Please design the link between a rudder servo and its fin shaft, 40 a year. It works dry, inside the tail of an underwater vehicle.

Distances count outward from the servo's face. The servo's output is round, 10 mm across, up to 1 mm, then a hexagon of 7.97 mm across flats up to 8. The fin shaft, on the same axis, is 10 mm thick and ends in a flat tongue, 5 mm thick and 6 mm long, whose tip is at 11.5. A circlip on the shaft begins at 18.8.

Fin shafts are fitted first. The servos then slide in sideways from the bow, with this piece already on them and the tongue lying fore and aft, so it has to find the tongue blind. The shaft floats a little endways, and none of that may reach the servo. Torque is 6 N m in service and 10 at the peak, both ways, with little free play.

Two joints in one short piece: a hexagon socket toward the servo and an open slot toward the shaft. It is turned from 303 bar, 18 mm across and 16 long, so it ends 1.8 mm short of the circlip.

The socket is broached, 8 mm across flats and 7.2 deep. An 8.1 mm pilot hole goes on to 8.5 mm, which leaves room for the broach's chips. An M5 set screw bears on one flat, but it only keeps the piece on; the hexagon carries the torque.

The slot is 5.1 mm wide and 6 deep. From 5.5 mm off the axis its sides flare by 15 degrees, to about 6.6 mm at the rim, so it finds the tongue as the servo slides in. Half a millimetre stays free under the tongue's tip, so end float never reaches the servo. At 10 N m the tongue's edges press with about 145 MPa. The price of the sliding fit is roughly 0.7 degrees of play each way at the fin.

CAD program (FreeCAD, mm):

```python
"""Fin coupler. Its slot runs fore and aft, and slides onto the fin shaft's tongue as the servos go in. Its hexagon carries the torque,
with 140 MPa on the flats at the servo's peak; the set screw only keeps it on.
Heights (z) count outward from the piece's inner end, which lies 1 mm out from the servo's face; x points to the bow."""

import math
import FreeCAD as App
import Part
from FreeCAD import Vector

EDGE = 0.4  # broken edges and small lead-ins
TONGUE = 5
TONGUE_LENGTH = 6
TONGUE_PLAY = 0.1
SLOT_FLARE = (5.5, 15)
COUPLER_D = 18
COUPLER_LENGTH = 16
COUPLER_SCREW = 4
COUPLER_PILOT_D, COUPLER_PILOT, COUPLER_SOCKET = 8.1, 8.5, 7.2  # the pilot leaves room for the broach's chips
SERVO_FLATS = 8


def tapped(place, direction, thread, depth):
    return Part.makeCylinder(thread / 2, depth, place, direction)


def upright(*points):
    """A face through (height, radius) points, for a piece that is turned about z."""
    corners = [Vector(radius, 0, height) for height, radius in points]
    return Part.Face(Part.makePolygon(corners + corners[:1]))


def coupler_flank():
    """Half of one side of the slot, from its middle out through the flared mouth."""
    half, (start, angle), end = (TONGUE + TONGUE_PLAY) / 2, SLOT_FLARE, COUPLER_D / 2 + 2
    return [(start, half), (end, half + (end - start) * math.tan(math.radians(angle)))]


def turned_fin_coupler():
    r, bore, mouth = COUPLER_D / 2, COUPLER_PILOT_D / 2, 0.6
    profile = upright((mouth, bore), (0, bore + mouth), (0, r - EDGE), (EDGE, r), (COUPLER_LENGTH, r), (COUPLER_LENGTH, 0),
                      (COUPLER_PILOT, 0), (COUPLER_PILOT, bore))
    return profile.revolve(Vector(0, 0, 0), Vector(0, 0, 1), 360)


def hexagon(flats, height):
    r = flats / 2 / math.cos(math.radians(30))
    angles = [math.radians(30 + 60 * i) for i in range(6)]
    corners = [Vector(r * math.cos(a), r * math.sin(a), 0) for a in angles]
    return Part.Face(Part.makePolygon(corners + corners[:1])).extrude(Vector(0, 0, height))


side = [(-x, y) for x, y in coupler_flank()[::-1]] + coupler_flank()
outline = [Vector(x, y, COUPLER_LENGTH) for x, y in [(x, -y) for x, y in side] + side[::-1]]
slot = Part.Face(Part.makePolygon(outline + outline[:1])).extrude(Vector(0, 0, -TONGUE_LENGTH))

coupler = turned_fin_coupler()
coupler = coupler.cut(hexagon(SERVO_FLATS, COUPLER_SOCKET))
coupler = coupler.cut(slot)
coupler = coupler.cut(tapped(Vector(COUPLER_D / 2, 0, COUPLER_SCREW), Vector(-1, 0, 0), 5, 7.5))

result = coupler.removeSplitter()
Part.show(result)
```
